The plastic hood of a tow tractor serves as a load deck but can't carry weight. This part lies under it and does. Distances run forward from the rear axle, and sideways from the centreline.

- Supports, all level: two steel rails 40 mm wide, centred at −200 and 320, and a plate edge at 830 to 840. All reach 355 to each side.
- The hood's flat underside lies 5 mm above the supports. It reaches 450 to each side and starts at −324, with corners of 87 mm radius. A door stands at 863.
- Four M6 hood screws pass down into the rails at ±280.
- Four M5 nuts and screw ends hang from the hood at ±70, at 525 and 815.
- Load: 200 kg, spread across the width.
- Wiring runs 12 mm below the supports' level.
- One person lifts it off for battery work.
- Damp; 150 a year.

The gap between supports and hood is 5 mm, so a flat 5 mm sheet fills it and the hood rests on metal. In aluminium 5052-H32 it weighs about 13.5 kg, which one person can lift; steel would be nearly three times that. The alloy needs no coating in the damp.

The longest free span is 490 mm. With 2,000 N across its middle, spread over the 710 mm of rail, the stress is 83 N/mm² and the sag 9.5 mm, less than the 12 mm above the wiring.

The sheet is laser cut, 880 by 1,150 mm, with 80 mm corners at the tail to stay inside the hood's curve. Four holes let the hood's screws clamp it to the rails, so it needs none of its own. Four 14 mm holes clear the nuts.

The two screw holes at 320 are 6.6 mm and locate the sheet; the two at −200 are 10 mm. A 6.6 mm hole leaves an M6 screw 0.3 mm each way, so with four of them the 520 mm between the rails could be only 0.6 mm out, and rails welded into a frame can be out by 1 to 2 mm. A 10 mm hole leaves 2 mm each way, so the rails may be 2.3 mm out and all four screws still go in.

CAD program (CadQuery, mm):

```python
"""Deck sheet. It carries what is put on the deck, and lifts off with the hood's four screws out."""

import cadquery as cq

HOOD_HALF = 468
HOOD_TAIL_Y = -342
DECK_PLATE_Y = 670
DECK_PLATE_SCREWS = (140, 290)
RAILS_Y, HOOD_SCREW_X = (-200, 320), 280
SIDES = (1, -1)  # right, left
CLEAR = {3: 3.4, 4: 4.5, 5: 5.5, 6: 6.6, 8: 9, 10: 11, 12: 13.5, 16: 17.5}

DECK_SHEET_T = 5
BULKHEAD_Y = 840

half, tail = HOOD_HALF - 28, HOOD_TAIL_Y + 32
screw_holes = (10, CLEAR[6])  # one for each rail: the tail's pair is wide for the weldment's scatter, the front pair locates the sheet

result = (
    cq.Workplane("XY")
    .polyline([(-half, tail), (half, tail), (half, BULKHEAD_Y), (-half, BULKHEAD_Y)])
    .close()
    .extrude(DECK_SHEET_T)
    .edges("|Z and <Y")
    .fillet(80)
    .edges("|Z and >Y")
    .fillet(10)
)

for y, diameter in zip(RAILS_Y, screw_holes):
    result = result.cut(
        cq.Workplane("XY")
        .pushPoints([(side * HOOD_SCREW_X, y) for side in SIDES])
        .circle(diameter / 2)
        .extrude(DECK_SHEET_T)
    )

result = result.cut(
    cq.Workplane("XY")
    .center(0, DECK_PLATE_Y)
    .rarray(*DECK_PLATE_SCREWS, 2, 2)
    .circle(14 / 2)
    .extrude(DECK_SHEET_T)
)
```
